- The tread of a walking robot's foot, on dry indoor floors.
- Datum: ankle axis, y backward. Floor at z = -70; the foot frame's flat underside at z = -62.
- The frame covers y = -159 to 69 and is 94 wide at the ball. The sole is bonded to it.
- A thin shoe shell, 2.5 mm wall, will be shaped to follow your outline, and needs a land to stand on.
- Load: 638 N standing on one foot (the 55 kg robot with 5 kg in each hand), 1.9 kN on landing. The ankle can press the toe down with 172 N m at peak.
- Keep within 265 x 120 mm, so that the feet pass each other and clear steps.
- It must not slip, and should soften the landing.
- Two per robot, 100 a year.

Frame and floor leave 8 mm, so the sole is a flat sheet, and only its outline and its layers are mine to choose. Natural rubber grips dry floors well. Over about 200 cm², 1.9 kN is under 0.1 MPa.

Solid rubber wouldn't soften the landing. With a modulus of about 3 MPa, 8 mm of it gives 0.25 mm at most, and less where frame and floor keep it from bulging; that takes up 0.24 J, which the robot gains in falling 0.4 mm. So the upper 5 mm are closed-cell rubber sponge that bears about 0.1 MPa at 25% squeeze, bonded to a 3 mm tread of natural rubber. The frame presses on about 170 cm² of the sponge, so 1.9 kN is 0.11 MPa there and squeezes it by 28%, or 1.4 mm. That takes up 1.3 J, a fall of 2 mm and over five times what solid rubber does; the leg's joints must take up the rest.

The outline runs from 165 mm ahead of the ankle to 75 behind. At the toe edge 638 N needs 105 N m, within the ankle's peak, so the robot can use nearly the whole length of its foot to keep its balance; only the soft rim outside the frame bears little. It's 105 wide at the ball and narrower at the heel, with round corners that don't catch.

All round, it stands 6 mm outside the frame, which gives the shoe's wall its land. On landing the frame sinks 1.4 mm inside the shoe, so I ask the shoe's designer to bond it to the sole alone. The two sheets are bonded first and then cut together by water jet, so the sole needs no die or mould, and left and right are the same piece.

The model, in build123d:

```python
"""Sole."""

import math
from build123d import *

ANKLE_Z = 70
Z = Vector(0, 0, 1)
HERE = Location()


def outline(corners):
    """A face inside the corners (u, v) or (u, v, radius)."""
    points, edges, ends = [Vector(c[0], c[1]) for c in corners], [], []
    for k, (corner, here) in enumerate(zip(corners, points)):
        if len(corner) < 3 or not corner[2]:
            ends.append((here, None, here))
            continue
        back, ahead = (points[k - 1] - here).normalized(), (points[(k + 1) % len(points)] - here).normalized()
        half = math.acos(back.dot(ahead)) / 2
        reach, rise = corner[2] / math.tan(half), corner[2] / math.sin(half) - corner[2]
        ends.append((here + back * reach, here + (back + ahead).normalized() * rise, here + ahead * reach))
    for k, (start, middle, end) in enumerate(ends):
        if (ends[k - 1][2] - start).length > 1e-6:
            edges.append(Edge.make_line(ends[k - 1][2], start))
        if middle is not None:
            edges.append(Edge.make_three_point_arc(start, middle, end))
    face = Face(Wire(edges))
    return face if face.normal_at().Z > 0 else -face


def both_sides(half):
    """The corners of a symmetric outline, from those of its +u half."""
    return [*half, *((-c[0], *c[1:]) for c in reversed(half) if c[0])]


def along_z(sketch, z0, z1, mode=Mode.ADD, at=HERE):
    """Extrudes a sketch in (x, y)."""
    return extrude(at * Pos(0, 0, z0) * sketch, z1 - z0, dir=at.z_axis.direction, mode=mode)


def inset(corners, wall):
    """The corners of an anticlockwise outline, moved inward by a wall."""
    points, moved = [Vector(c[0], c[1]) for c in corners], []
    for k, (corner, here) in enumerate(zip(corners, points)):
        a, b = Z.cross((here - points[k - 1]).normalized()), Z.cross((points[(k + 1) % len(points)] - here).normalized())
        point = here + (a + b) * (wall / (1 + a.dot(b)))
        moved.append((point.X, point.Y, max(corner[2] - math.copysign(1, a.cross(b).Z) * wall, 1) if len(corner) > 2 else 0))
    return moved


SOLE = 8  # 5 of sponge on a tread of 3, drawn as one
SHOE_ROWS = [(SOLE, -165, 54, 38, 75), (19, -161, 52, 37, 74), (29, -146, 48, 35, 73), (37, -123, 43, 33, 71), (42, -98, 38, 31, 69), (46, -72, 33, 29, 66)]


def shoe_section(height, toe, ball, heel_width, heel, wall=0):
    corners = both_sides([(0.6 * ball, toe, 0.62 * ball), (ball, 0.52 * toe, 1.5 * ball), (heel_width, heel - 22, 0.9 * heel_width), (0.5 * heel_width, heel, 0.7 * heel_width)])
    return Plane.XY.offset(height - ANKLE_Z), inset(corners, wall)


with BuildPart() as sole:
    along_z(outline(shoe_section(*SHOE_ROWS[0])[1]), -ANKLE_Z, SOLE - ANKLE_Z)

result = sole.part
```
